This wing lifts a 12 g glider that has no ailerons and is steered by two motors. Coordinates in mm: x forward from the tail, y from the centre plane, z up.
- Carry 0.35 N in a turn; about 1 dm² of area; span at most 210; mass at most 2 g.
- Bank by itself when yawed.
- Hold two motors, 4 diameter × 12 long, rear faces at x 86.2, y ±29, z 26.8, thrust tilted 4° upward, 3 gf each.
- Lead two 0.5 wires from each motor, hidden from above, to plugs within 2.5 of the centre plane at x 119–129, whose tops reach z 27.
- Sit on the body from x 86 to 146.6. Its slot is x 89–113.5, 4.2 wide at z 15.2, opening upward by 1.5° a side; keep below z 18.5 free for an aerial.
- Continue the body's spine: z 26.3 at x 86, 34.8 at x 122, 32.2 at x 147.

Both panels are one piece of expanded polypropylene, steam moulded at 40 g/L. About 42 cm³ weighs 1.7 g.

The span is 190 mm and the root chord 59.6 mm, with 13° of dihedral so that yaw becomes bank. The section is an arched plate 3.0 to 3.8 mm thick. A panel's 0.18 N, 40 mm out, gives 7 N·mm and about 0.05 MPa at the root, so there is no spar.

Each motor lies in a pod under the trailing edge. Its pocket is open below and aft, so the mould needs no side core, and its front wall, slit only for the wires, takes the thrust. The beads need 3 mm to fill. A pod 9 mm wide would leave only about 2 mm beside the can, in sides that run out to nothing below. So the pod is 12.5 mm wide along the can, which leaves 3 mm of foam beside the can and over it, and its sides end level with the can's axis. Only the wing's own plate reaches lower, inboard near the trailing edge. Grooves 1.6 wide and 1.1 deep lead the wires in along the underside. They end in a channel 7 mm wide, which also clears the plugs; the ridge that carries on the body's spine gives back the foam above it.

A tenon ending at z 18.5 locates the wing in the slot and leaves the aerial its room.

The model, in FreeCAD:

```python
"""Wing."""

import math
import FreeCAD as App
import Part
from FreeCAD import Vector

LENGTH, SPAN, HEIGHT = 180, 190, 50
DRAFT = 1.5
GLUE = 0.05
HULL_ROWS = [
    (3, 2.2, 4.6, 15.6, 3.5, 4),
    (6, 3, 4.4, 16.2, 4, 4),
    (25, 4.4, 4.2, 18.1, 6, 5),
    (50, 5.2, 4.2, 20.8, 5, 4.5),
    (86, 6.4, 3.9, 26.3, 4.6, 5),
    (105, 7.2, 3.1, 32, 4.6, 6),
    (122, 7.8, 2.2, 34.8, 4.6, 7),
    (135, 7.9, 2.4, 34.2, 4.4, 7),
    (147, 7.9, 3.7, 32.2, 3.8, 7),
    (160, 7.6, 6.3, 28.4, 3.2, 7),
    (169, 7.1, 8.7, 24.3, 2.8, 6),
    (175, 5.8, 10.6, 20.7, 2.5, 3.2),
    (178.6, 3.8, 12.4, 17.8, 2.2, 2.3),
    (LENGTH, 0.7, 14.5, 15.5, 2, 2),
]
WAIST_TAIL, WAIST_NOSE = 10, 15  # height of the body's widest line, on which the fuselage's mould parts
SADDLE = (86, 146.6)  # seams between fuselage and wing
SLOT_FLOOR = 15.2
SLOT_W = 4.2
AEROFOIL = [(80, 21.6, 3.1), (92, 24.4, 3.3), (104, 27.2, 3.7), (115, 29.6, 3.9), (126, 30.8, 3.9), (137, 29.1, 3.7), (149, 24.6, 3.3)]
DIHEDRAL, SWEEP = 13, 2.4
WING_TE, WING_LE = 86.6, 146.2
TIP_START = (62, 80)  # where leading and trailing edge begin to curve
TIP_X, TIP_FRONT, TIP_REAR = 106, (19.5, 20), (10, 12)  # the outermost point, and the handles of the curves that meet there
WING_EDGE = 1.3  # the trailing edge is 3 thick, the least that fills
ROOT_BLEND = (1.9, 3)  # how far the blend runs up the ridge and out along the wing
TENON_X, TENON_BOTTOM = (89, 102), 18.5
LEAD_X, LEAD_BEND, GROOVE_W, GROOVE_DEPTH = 106, 4, 1.6, 1.1  # the motor leads' groove in the underside
CHANNEL_X, CHANNEL_W, CHANNEL_DEPTH = (104, 130), 7, 2.7  # under the ridge, for the leads' free ends and their plugs
MOTOR_AT, THRUST_LINE = (86.2, 29, 26.8), 4
MOTOR_D = 4
MOTOR_L = 12
# Pod rows: x, half width, below and above the wing's middle surface. They leave 3 of foam, the least that fills, beside the can and over it
NACELLE_ROWS = [(84.8, 5.5, 2.5, 4), (86.4, 6.25, 3.1, 3.8), (91, 6.25, 3.9, 3.1), (98, 6.25, 4.8, 2), (106, 4.8, 4, 0.8), (114, 1.8, 1.2, 0.6)]


def tan(degrees):
    return math.tan(math.radians(degrees))


def waist(x):
    return WAIST_TAIL + (WAIST_NOSE - WAIST_TAIL) * x / LENGTH


def mirrored(shape):
    return shape.mirror(Vector(0, 0, 0), Vector(0, 1, 0))


def bezier(*poles):
    curve = Part.BezierCurve()
    curve.setPoles(list(poles))
    return curve.toShape()


def clamped_spline(points, start, end):
    """Cubic through the points at the parameters 0, 1, 2..., with the given derivatives at its ends."""
    spans = len(points) - 1
    poles = [points[0], points[0] + start * (1 / 3), *points[1:-1], points[-1] - end * (1 / 3), points[-1]]
    weights = [(1 / 4, 7 / 12, 1 / 6), *[(1 / 6, 2 / 3, 1 / 6)] * (spans - 3), (1 / 6, 7 / 12, 1 / 4)]
    for _ in range(40):  # each sweep cuts the error to a quarter or so
        for k, (before, at, after) in enumerate(weights, 1):
            poles[k + 1] = (points[k] - poles[k] * before - poles[k + 2] * after) * (1 / at)
    curve = Part.BSplineCurve()
    curve.buildFromPolesMultsKnots(poles, [4, *[1] * (spans - 1), 4], [float(k) for k in range(spans + 1)], False, 3)
    return curve


def crossing(curve, gap, low, high):
    """The parameter between low and high at which gap(point) turns from negative to positive."""
    for _ in range(50):
        middle = (low + high) / 2
        if gap(curve.value(middle)) < 0:
            low = middle
        else:
            high = middle
    return low


def motor_place():
    """Origin on the left can's face, z aft along the shaft, x up."""
    return App.Placement(Vector(*MOTOR_AT), App.Rotation(Vector(0, 1, 0), -90 - THRUST_LINE))


def section(x, half, z0, z1, above, below, mid):
    """Upper and lower outline across x, widest at mid, from which both halves lean in by the draft. Fullness 2 is an ellipse, 6 nearly square."""
    curves, spans = [], 18
    for high, power in ((z1 - mid, above), (z0 - mid, below)):
        lean = min(tan(DRAFT) * abs(high), 0.6 * half)
        turns = [k * math.pi / 400 for k in range(401)]
        rise = [abs(math.sin(t)) ** (2 / power) if 0 < k < 400 else 0 for k, t in enumerate(turns)]
        fine = [Vector(x, (half - lean * r) * math.copysign(abs(math.cos(t)) ** (2 / power), math.cos(t)), mid + high * r) for t, r in zip(turns, rise)]
        run = [0]
        for a, b in zip(fine, fine[1:]):
            run.append(run[-1] + (b - a).Length)
        points, i = [fine[0]], 0
        for k in range(1, spans):
            s = run[-1] * k / spans
            while run[i + 1] <= s:
                i += 1
            points.append(fine[i] + (fine[i + 1] - fine[i]) * ((s - run[i]) / (run[i + 1] - run[i])))
        points.append(fine[-1])
        start, end = (Vector(0, -lean, way * high).normalize() * (run[-1] / spans) for way in (1, -1))
        curves.append(clamped_spline(points, start, end))
    return curves


def faired(rows, count):
    """More rows, closer toward the front, on curves that pass through the given ones and never overshoot them."""
    steps = [math.hypot(b[0] - a[0], max(abs(v - u) for u, v in zip(a[1:4], b[1:4]))) for a, b in zip(rows, rows[1:])]
    rates = [[(v - u) / h for u, v in zip(a, b)] for a, b, h in zip(rows, rows[1:], steps)]
    slopes = [rates[0], *([2 * p * q / (p + q) if p * q > 0 else 0 for p, q in zip(a, b)] for a, b in zip(rates, rates[1:])), rates[-1]]
    out = []
    for i in range(count):
        s, k = sum(steps) * math.sin(1.4 * i / (count - 1)) / math.sin(1.4), 0
        while k < len(steps) - 1 and s > steps[k]:
            s, k = s - steps[k], k + 1
        t, h = s / steps[k], steps[k]
        out.append([(1 + 2 * t) * (1 - t) ** 2 * a + t * (1 - t) ** 2 * h * p + t * t * (3 - 2 * t) * b + t * t * (t - 1) * h * q
                    for a, b, p, q in zip(rows[k], rows[k + 1], slopes[k], slopes[k + 1])])
    return out


def loft(wires):
    return Part.makeLoft(wires, True, False, False, 8)


def loft_sections(rows):
    return loft([Part.Wire([curve.toShape() for curve in section(*row)]) for row in rows])


def hull():
    """The body from tail to nose, which fuselage and wing share."""
    return loft_sections([(*row, waist(row[0])) for row in faired(HULL_ROWS, 40)])


def skin_line(depth, lift=0):
    """The aerofoil's top (depth 0), middle (0.5) or underside (1), on the centre plane."""
    curve = Part.BSplineCurve()
    curve.interpolate([Vector(x, 0, top - depth * t + lift) for x, top, t in AEROFOIL])
    return curve


def skin_z(x, y, depth):
    line = skin_line(depth)
    at = crossing(line, lambda p: p.x - x, line.FirstParameter, line.LastParameter)
    return line.value(at).z + abs(y) * tan(DIHEDRAL)


def wing_side(depth, lift=0, to=70, reach=SPAN / 2 + 20):
    """All between a surface of both wing panels and the height `to` on the centre plane."""
    line = skin_line(depth, lift)
    start, end = line.StartPoint, line.EndPoint
    rest = Part.makePolygon([end, Vector(end.x, 0, to), Vector(start.x, 0, to), start])
    panel = Part.Face(Part.Wire([line.toShape(), *rest.Edges])).extrude(Vector(0, 1, tan(DIHEDRAL)) * reach)
    return panel.fuse(mirrored(panel)).removeSplitter()


def between_seams(lean):
    """The wing's share of the body's length. lean: degrees by which its ends open upward."""
    low, high = 19, 40
    spread = (high - low) * tan(lean)
    corners = [(SADDLE[0], low), (SADDLE[1], low), (SADDLE[1] + spread, high), (SADDLE[0] - spread, high), (SADDLE[0], low)]
    return Part.Face(Part.makePolygon([Vector(x, -12, z) for x, z in corners])).extrude(Vector(0, 24, 0))


def rounded(x, width, radius, z):
    """Outline of a rounded rectangle from x[0] to x[1], astride the centre plane."""
    left, right, side = x[0] + radius, x[1] - radius, width / 2 - radius
    centres = [(right, side), (left, side), (left, -side), (right, -side)]
    arcs = [Part.makeCircle(radius, Vector(cx, cy, z), Vector(0, 0, 1), 90 * k, 90 * k + 90) for k, (cx, cy) in enumerate(centres)]
    edges = []
    for a, b in zip(arcs, arcs[1:] + arcs[:1]):
        edges += [a, Part.makeLine(a.Vertexes[-1].Point, b.Vertexes[0].Point)]
    return Part.Wire(edges)


def drafted(x, width, z, height, radius=0.8):
    """A tenon from x[0] to x[1], of that width at z, opening by the draft over height."""
    grow = height * tan(DRAFT)
    wide = rounded((x[0] - grow, x[1] + grow), width + 2 * grow, radius + grow, z + height)
    return Part.makeLoft([rounded(x, width, radius, z), wide], True, True)


def lead_way(offset=0):
    """The left groove's line in plan: forward from the motor, round a bend, in to the centre. offset: toward the outside of the bend."""
    y, r = MOTOR_AT[1], LEAD_BEND + offset
    cx, cy = LEAD_X - LEAD_BEND, y - LEAD_BEND
    return [(MOTOR_AT[0] + MOTOR_L - 1, y + offset), (cx, y + offset), (cx + r * math.sqrt(0.5), cy + r * math.sqrt(0.5)), (cx + r, cy), (cx + r, 0)]


def motor_pocket():
    """Open below and aft; the can stops on its front wall."""
    r, deep = MOTOR_D / 2 + 0.02, 7
    z = -MOTOR_L - GLUE
    arc = Part.Arc(Vector(0, -r, z), Vector(r, 0, z), Vector(0, r, z)).toShape()
    sides = Part.makePolygon([
        Vector(0, r, z),
        Vector(-deep, r + deep * tan(DRAFT), z),
        Vector(-deep, -r - deep * tan(DRAFT), z),
        Vector(0, -r, z),
    ])
    pocket = Part.Face(Part.Wire([arc, *sides.Edges])).extrude(Vector(0, 0, MOTOR_L + 2))
    return pocket.transformed(motor_place().toMatrix())


def below_axis():
    """All below the left can's axis, from the pocket's front wall aft. The pod's sides end on it."""
    box = Part.makeBox(10, 20, MOTOR_L + 4, Vector(-10, -10, -MOTOR_L - GLUE))
    return box.transformed(motor_place().toMatrix())


def lead_grooves():
    inner, outer = ([Vector(x, y, 15) for x, y in lead_way(offset)] for offset in (-GROOVE_W / 2, GROOVE_W / 2))
    outer.reverse()
    edges = []
    for (start, a, b, c, end), following in ((inner, outer[0]), (outer, inner[0])):
        edges += [Part.makeLine(start, a), Part.Arc(a, b, c).toShape(), Part.makeLine(c, end), Part.makeLine(end, following)]
    groove = Part.Face(Part.Wire(edges)).extrude(Vector(0, 0, 30))
    both = groove.fuse(mirrored(groove)).removeSplitter()
    return both.cut(wing_side(1, GROOVE_DEPTH, reach=40))


def lead_channel():
    channel = Part.Face(rounded(CHANNEL_X, CHANNEL_W, 1.5, 15)).extrude(Vector(0, 0, 30))
    return channel.cut(wing_side(1, CHANNEL_DEPTH, reach=14))


def root_blend():
    """The hollow between ridge and left panel. Its edges lie just under both skins, and its ends fade into them."""
    (up, out), sunk, sections = ROOT_BLEND, 0.08, []
    rows = [row for row in faired(HULL_ROWS, 80) if WING_TE + 1 < row[0] < WING_LE - 1]
    for k, (x, *row) in enumerate(rows):
        back, centre = section(x, *row, waist(x))[0], skin_z(x, 0, 0)
        along = crossing(back, lambda p: p.z - centre - p.y * tan(DIHEDRAL), 0, back.LastParameter / 2)
        corner, high = back.value(along), back.value(back.parameterAtDistance(up, along))
        fade = 0.35 * max(0, 2 - min(k, len(rows) - 1 - k)) ** 2 / 4
        high, low = high - Vector(0, sunk + fade, sunk + fade), corner + Vector(0, out, out * tan(DIHEDRAL) - sunk - 2 * fade)
        inside = corner - Vector(0, 1.5, 1.5)
        sections.append(Part.Wire([bezier(high, corner - Vector(0, fade, 2 * fade), low), Part.makeLine(low, inside), Part.makeLine(inside, high)]))
    return loft(sections)


def make_wing():
    le_y, te_y = TIP_START
    y = MOTOR_AT[1]
    top, under = skin_line(0), skin_line(1)
    profile = Part.Wire([
        top.toShape(),
        Part.makeLine(top.EndPoint, under.EndPoint),
        under.toShape(),
        Part.makeLine(under.StartPoint, top.StartPoint),
    ])
    panel = Part.Face(profile).extrude(Vector(0, 1, tan(DIHEDRAL)) * SPAN)

    outward = Vector(-tan(SWEEP), 1, 0).normalize()
    sides = []
    for x, bend_y, (out, along), toward in ((WING_LE, le_y, TIP_FRONT, 1), (WING_TE, te_y, TIP_REAR, -1)):
        bend = Vector(x - bend_y * tan(SWEEP), bend_y, 0)
        sides.append([
            Part.makeLine(Vector(x, 0, 0), bend),
            bezier(bend, bend + outward * out, Vector(TIP_X + toward * along, SPAN / 2, 0), Vector(TIP_X, SPAN / 2, 0)),
        ])
    leading, trailing = sides
    root = Part.makeLine(Vector(WING_TE, 0, 0), Vector(WING_LE, 0, 0))
    plan = Part.Face(Part.Wire([*leading, *reversed(trailing), root])).extrude(Vector(0, 0, HEIGHT + 10))
    wing = panel.common(plan).removeSplitter()
    skins = sorted(wing.Faces, key=lambda f: f.Area)[-2:]
    wing = wing.makeFillet(WING_EDGE, [e for skin in skins for e in skin.Edges if e.CenterOfMass.y > 1])

    rows = []
    for x, half, below, above in NACELLE_ROWS:
        mid = skin_z(x, y, 0.5)
        rows.append((x, half, mid - below, mid + above, 2, 2.4, mid))
    pod = loft_sections(faired(rows, 24)).translated(Vector(0, y, 0))
    wing = wing.fuse(pod.cut(below_axis())).removeSplitter()
    wing = wing.cut(motor_pocket()).removeSplitter()
    wing = wing.fuse(mirrored(wing)).removeSplitter()

    # the ridge that carries the body's line over the wing
    ridge = hull().common(between_seams(-1).common(wing_side(0.5, -0.3, reach=14)))
    wing = wing.fuse(ridge).removeSplitter()
    blend = root_blend()
    wing = wing.fuse([blend, mirrored(blend)]).removeSplitter()
    width = SLOT_W + 2 * (TENON_BOTTOM - SLOT_FLOOR) * tan(DRAFT) - GLUE
    tenon = drafted(TENON_X, width, TENON_BOTTOM, 12).cut(wing_side(0.7, reach=14))
    wing = wing.fuse(tenon).removeSplitter()
    wing = wing.cut(lead_grooves()).removeSplitter()
    return wing.cut(lead_channel()).removeSplitter()


result = make_wing()
Part.show(result)
```
